- Behind a tilting table's housing, a closed box guards the moving cable loop and the tilt switches. Two of this piece form its roof, floor and one side.
- The box is 264 mm long and 214 mm high outside. Datum: its upper corner at the closed side.
- The other short side is shut by a 4 mm end plate, which stands outside the 264 mm.
- Front flange and rear cover are flat and parallel, with 56.5 mm between them. Both are of sheet steel and must be joined tightly to the edges of this piece. The cover's corners at the closed side have a 3 mm radius.
- Everything inside must stay dry (IP65) under flood coolant and chips.
- No load beyond handling and an occasional knock.
- 400 pieces a year, for 200 tables.

Three sides of the box could be one U-shaped strip. But its legs would be 264 mm long on a side of only 214 mm, and the first leg would strike the press brake before the second bend closed.

So the wall is split at half height. Each piece has one bend: a 264 mm leg for the roof and a 107 mm leg for half the side. Turned over, the same piece makes the floor and the other half. One blank and one brake setting serve both, at the price of one more weld, 56.5 mm long.

- The strip is 56.5 mm wide and fills the space between flange and cover, so both can be welded along its edges without a gap.
- The outer bend radius is 3 mm, like the cover's corners.
- There are no holes to seal.

It is laser cut from 1.5 mm DC01, which bends and welds well, and painted with the finished box.

The model, in CadQuery:

```python
"""Rear wall."""

import cadquery as cq

HALF = 156
DEPTH = 153
SHEET = 1.5
BEND_R = 1.5
LAND_T = 3
REAR_LEFT = -112
REAR_LOW = 38
REAR_HIGH = 252
REAR_OUT = 61
REAR_END_T = 4
REAR_MIDDLE = (REAR_LOW + REAR_HIGH) / 2


def make_rear_wall():
    """The roof and half the side. A second one, turned over, is the floor and the other half.

    The origin is the table's, not the box's: the upper corner at the closed side lies at X -112, Z 252,
    and the strip runs from Y 156 at the flange to Y 212.5 at the cover.
    """
    right = HALF - REAR_END_T
    outer_r = BEND_R + SHEET
    return (
        cq.Workplane("XZ")
        .workplane(offset=SHEET - DEPTH - REAR_OUT)
        .moveTo(right, REAR_HIGH)
        .lineTo(REAR_LEFT + outer_r, REAR_HIGH)
        .tangentArcPoint((REAR_LEFT, REAR_HIGH - outer_r), relative=False)
        .lineTo(REAR_LEFT, REAR_MIDDLE)
        .lineTo(REAR_LEFT + SHEET, REAR_MIDDLE)
        .lineTo(REAR_LEFT + SHEET, REAR_HIGH - outer_r)
        .tangentArcPoint((REAR_LEFT + outer_r, REAR_HIGH - SHEET), relative=False)
        .lineTo(right, REAR_HIGH - SHEET)
        .close()
        .extrude(REAR_OUT - SHEET - LAND_T)
    )


result = make_rear_wall()
```
